Lift-off covers on a furnace cabinet need something to shut against and latch to. This part hangs under the frame's upper rail. Datum: the rail's underside, the middle of the opening, and the frame's outer face.
- The opening is 859 wide between posts. The rail is 76 mm steel tube with 6 mm corners.
- The cover's folded edge comes to rest 25 behind the frame's face.
- Two latch pawls, each 16 wide, at x = ±349.5. They grip at 29 behind the face and reach from 35 up to 29 below the rail.
- Someone may tug at a shut cover with 200 N at one latch.
- Indoors, painted with the frame. 36 a year.

The cover stops at 25 mm and the pawls grip at 29, so the part is a plain strip 4 mm thick. S235 flat bar, 35 × 4, is a stock size that only needs sawing, and it welds straight to the rail and is painted with it.

Its height of 35 mm takes it down in front of the full 6 mm of each pawl. A 200 N tug acts about 32 mm below the weld. Spread over some 80 mm of bar, that gives 6400 / 213 = 30 MPa, so it needs no rib or fold.

I make it 799 long, 30 mm short of the post at each end. That still carries it 42 mm beyond the outer edge of each pawl. There are no holes, so its position along the rail is not critical.

CAD program (CadQuery, mm):

```python
"""Narrow keeper.

z = 0 is the rail's underside and x = 0 the middle of the opening.
y = 0 is the bar's front, 25 behind the frame's outer face; y runs inward.
"""

import cadquery as cq

TUBE = 76
HALF = 880
RIGHT = 1815
X_MID = HALF - TUBE / 2
X_RIGHT = RIGHT - TUBE / 2
NARROW = X_RIGHT - X_MID - TUBE
KEEPER_T = 4
KEEPER_H = 35
KEEPER_END = 30

w = NARROW

bar = cq.Workplane("XY", origin=(0, 0, -KEEPER_H)).box(
    w - 2 * KEEPER_END, KEEPER_T, KEEPER_H, centered=(True, False, False)
)

result = bar
```
